Used cuvettes with blood in them, 8 mm across, 30 mm long and under 1 g each, drop into this box, and staff draw it out of the instrument's right side to empty and disinfect it. The side has a window 111 mm wide and 82.5 mm high with a shelf 0.5 mm above its lower edge and 208 mm of depth behind its outer face; the cuvettes fall from a chute whose axis lies 160 mm inside and 5 mm behind the window's middle, and whose end is 4 mm above the window. It must hold at least 250, must not go in the wrong way round, may stand out by 20 mm at most, and is needed 400 times a year.

Blood and disinfectant every day point to polypropylene, and a seamless tub is a natural moulding. All walls are 2 mm, with 1 degree of draft and rounded corners and floor edges that wipe clean.

The tub is 191 mm long, 110 mm wide and 81 mm high, which fits the window with 0.5 mm at each side. It ends 1 mm inside the outer face. Inside it holds about 1.5 litres. A loose cuvette takes some 3 ml, so 250 need 0.75 litre. Level, they lie 39 mm deep.

But the heap grows at the far end, with its top under the chute, 30 mm from the end wall. Such rods stand at 30 to 40 degrees, so the heap reaches the rim when it holds only 0.68 to 0.46 litre, which is 230 to 150 cuvettes. Left alone, the box misses the 250 by 20 to 100, and what stands over the rim is swept off into the instrument by the window's upper edge as the box is drawn out. So the designer of the instrument's program is asked to count the cuvettes, also across a switch-off, and to drop no more after 150 and again after 220 until staff confirm on the screen that they have pushed the heap flat with a spatula, and after 250 until they confirm that the box is empty. Even at 40 degrees that is enough: pushed flat, 150 lie 24 mm deep, and the next heap takes 0.21 litre, or 70 more, to reach the rim; pushed flat again, 220 lie 34 mm deep, and the last heap takes 0.12 litre, or 40 more. The heap is back at the rim at some 260, so with these stops the box holds its 250.

The handle is a hooked lip along the outer end, 14 mm deep and standing 14 mm out of the side. Fingers reach in from below. It is 118 mm wide, wider than the window, so the box stops at the right depth and can't be pushed in handle first.

The hook is open below and the tub above, so the tool opens straight, without slides.

The model, in CadQuery:

```python
"""Waste box, where it stands in the instrument: x points out of the right side, whose outer face is x = 780; y points to the rear, and the window's middle is y = 200; z points up, and the window's lower edge is z = 47.5."""

import math
import cadquery as cq

DRAFT = 1  # degrees, on moulded walls
SLOPE = math.tan(math.radians(DRAFT))


def drafted(start, end, x0, x1, y0, y1, radius):
    """A moulded block or pocket: its size holds at start, and it narrows toward end."""
    lean = SLOPE * abs(end - start)
    large = cq.Sketch().rect(x1 - x0, y1 - y0).vertices().fillet(radius)
    small = cq.Sketch().rect(x1 - x0 - 2 * lean, y1 - y0 - 2 * lean).vertices().fillet(radius - lean)
    return (
        cq.Workplane("XY", origin=((x0 + x1) / 2, (y0 + y1) / 2, start))
        .placeSketch(large, small.moved(cq.Location(cq.Vector(0, 0, end - start))))
        .loft(ruled=True)
    )


WIDTH = 780
WASTE_Y, WASTE_HALF, WASTE_HANDLE = 200, 55, (WIDTH + 0.5, WIDTH + 14, 14)  # the handle: from, to, and the depth of its lip
WASTE_BOX, WASTE_Z = (588, WIDTH - 1, WASTE_Y - WASTE_HALF, WASTE_Y + WASTE_HALF), (48, 129)


def waste_box_body(inset):
    x0, x1, y0, y1 = WASTE_BOX
    return (
        drafted(WASTE_Z[1], WASTE_Z[0] + inset, x0 + inset, x1 - inset, y0 + inset, y1 - inset, 8 - inset)
        .faces("<Z")
        .edges()
        .fillet(4 - inset)
    )


def waste_box_outside():
    """Its handle is wider than the window, so that the box goes in one way only."""
    (root, tip, lip), top, half = WASTE_HANDLE, WASTE_Z[1], WASTE_HALF + 4
    x0, x1 = WASTE_BOX[1] - 1, root + 1
    bridge = cq.Workplane("XY", origin=((x0 + x1) / 2, WASTE_Y, top - 2)).rect(x1 - x0, 2 * (WASTE_HALF - 8)).extrude(2)
    return (
        waste_box_body(0)
        .union(bridge)
        .union(drafted(top, top - lip, root, tip, WASTE_Y - half, WASTE_Y + half, 2))
        .cut(drafted(top - lip, top - 2, root - 1, tip - 2, WASTE_Y - half + 2, WASTE_Y + half - 2, 0.8))
    )


result = waste_box_outside().cut(waste_box_body(2))
```
